Water must not follow the cable into a hand-held charging connector. The connector hangs outdoors at -40 to +60 °C, and its cable is bent at every use. I need a seal for the cable's entry, 2,000 a year.

Measure from the inner floor of the tail cap, along the cable into the connector.
- Cable: round, 26 mm across, with a smooth jacket.
- Tail cap: its floor has a 27 mm hole. Its bore is 39.8 mm at the floor and widens by 1° a side toward the mouth.
- Connector body: its flat end face, with a 24 mm hole, stands 12 mm from the cap's floor.

The seal is threaded on the cable before the contacts are crimped. The cap comes last: it slides over the seal from the outside, mouth first, by hand.

Two leak paths have to close, one along the jacket and one along the cap's bore. A single moulded ring with an outer lip serves both. EPDM stands weather and stays elastic at -40 °C.

The ring has a 26 mm bore to fit the jacket and is 12 mm long, so it fills the space between the cap's floor and the body and can't creep along the cable.

Most of it is only 36 mm across, which leaves about 2 mm free around it for the rubber to move into. The lip rises to 43 mm. The cap's bore is about 40.1 mm there, so the lip is squeezed by 1.4 mm a side. It is solid down to the bore, so this squeeze also presses the ring onto the jacket.

The lip climbs as a cone over 5 mm of length, from the side where the cap arrives. The cap's mouth therefore rides up on it and doesn't fold it over.

The part in build123d (millimetres):

```python
"""Cable seal."""

from build123d import *

CABLE_D = 26
SPIGOT_R = 20
SEAL_L = 12
SEAL_LIP = 10


def outline(corners):
    """A face through corners (x, y) or (x, y, radius)."""
    with BuildSketch() as sketch:
        Polygon(*[c[:2] for c in corners], align=None)
        for x, y, radius in (c for c in corners if len(c) == 3):
            fillet(sketch.vertices().sort_by_distance((x, y, 0))[0], radius)
    return sketch.sketch


inner, root, crest = CABLE_D / 2, SPIGOT_R - 2, SPIGOT_R + 1.5
with BuildPart() as seal:
    section = outline([(inner, 0), (root, 0), (root, SEAL_LIP - 6), (crest, SEAL_LIP - 1), (crest, SEAL_LIP), (root, SEAL_LIP), (root, SEAL_L),
                       (inner, SEAL_L)])
    revolve(Plane.XZ * section, Axis.Z)

result = seal.part
```
